When an exoskeleton lifts its wearer's lower leg, it pushes on the shin. This part spreads that push over a soft pad. Heights are below the knee axis.

- It is carried by two curved metal bands, 25 mm wide, centred 146 and 222 mm down. Their inner radius is 56 mm about a vertical axis.
- Each band is 4 mm thick and has two 3.4 mm holes, 28° either side of straight ahead, for M3 x 8 button screws.
- A 50 mm strap crosses the front between the bands, centred 184 mm down.
- The pad is bonded inside and may overhang the top.
- Push from the leg: 78 N m at the knee, or about 420 N at 184 mm.
- The upper edge must not dig in when the knee bends.
- Worn outdoors over clothing, in sweat and rain.
- 6 a year, for either leg.

A curved plate suits both the bands and the shin. Its outside radius is 56 mm, so it beds on the bands. It stands 189 mm tall, from 78.5 to 267.5 mm below the knee, and 92 mm wide. Over that area 420 N is only 0.024 N/mm².

The wall is 4.2 mm, enough for 4 mm long M3 inserts set from outside. The screws come in through the bands and end 4 mm deep, so no metal reaches the pad. The strap has a smooth surface between the bands.

The top 18 mm curls 5.8 mm away from the leg, and the corners are rounded to 22 mm. The plate is symmetrical, so one shape fits left and right.

I sinter it in PA12, which is tough and unharmed by sweat, and paint it. Six a year would never repay a mould for the curled edge.

The part in FreeCAD (millimetres):

```python
"""Shin shell. X points ahead and Z up; the origin is on the curve's axis, 173 mm below the knee axis."""

import math
import FreeCAD as App
import Part
from FreeCAD import Vector


def polar(r, angle):
    return r * math.cos(math.radians(angle)), r * math.sin(math.radians(angle))


def oblong(x0, x1, y0, y1, r=0):
    return [(x0, y0, r), (x1, y0, r), (x1, y1, r), (x0, y1, r)]


SHIN_R = 60
BAND_T = 4
BAND_AT = (-146, -222)
SHIN_TOP = -78
SHIN_BOTTOM = -268
SHIN_T = 4.2
SHIN_SCREWS = (-28, 28)


def corners(points):
    """A closed outline through (x, y, radius) as (start, middle, end) of each corner's arc; a sharp corner has one point."""
    out = []
    for a, b, c in zip(points[-1:] + points[:-1], points, points[1:] + points[:1]):
        tip, r = Vector(0, b[0], b[1]), b[2]
        if not r:
            out.append((tip,))
            continue
        u = (Vector(0, a[0], a[1]) - tip).normalize()
        v = (Vector(0, c[0], c[1]) - tip).normalize()
        half = u.getAngle(v) / 2
        reach = r / math.tan(half)
        middle = tip + (u + v).normalize() * (r / math.sin(half) - r)
        out.append((tip + u * reach, middle, tip + v * reach))
    return out


def outline(points):
    """The face inside (x, y, radius) corners, drawn on the YZ plane."""
    arcs = corners(points)
    edges = []
    for a, b in zip(arcs, arcs[1:] + arcs[:1]):
        if len(a) == 3:
            edges.append(Part.Arc(*a).toShape())
        edges.append(Part.LineSegment(a[-1], b[0]).toShape())
    return Part.Face(Part.Wire(edges))


def leg_plate(height, half, thick, flare):
    """A curved plate about Z that faces +X, flared at its top."""
    r = SHIN_R - BAND_T
    wall = [
        (r - thick, -height / 2, 0),
        (r, -height / 2, 0),
        (r, height / 2 - 14, 20),
        (r + flare, height / 2, 0),
        (r + flare - thick, height / 2, 0),
        (r - thick, height / 2 - 14, 20),
    ]
    plate = outline(wall).revolve(Vector(0, 0, 0), Vector(0, 0, 1), 360)
    front = outline(oblong(-half, half, 0.5 - height / 2, height / 2 - 0.5, 22))
    front.translate(Vector(10, 0, 0))
    return plate.common(front.extrude(Vector(90, 0, 0)))


SHIN_MID = (SHIN_TOP + SHIN_BOTTOM) / 2

shin = leg_plate(SHIN_TOP - SHIN_BOTTOM, 46, SHIN_T, 6)

# for M3 inserts
holes = [
    Part.makeCylinder(
        4 / 2,
        7,
        Vector(*polar(SHIN_R - BAND_T + 1, a), y - SHIN_MID),
        Vector(*polar(-1, a), 0),
    )
    for a in SHIN_SCREWS
    for y in BAND_AT
]

result = shin.cut(holes)
Part.show(result)
```
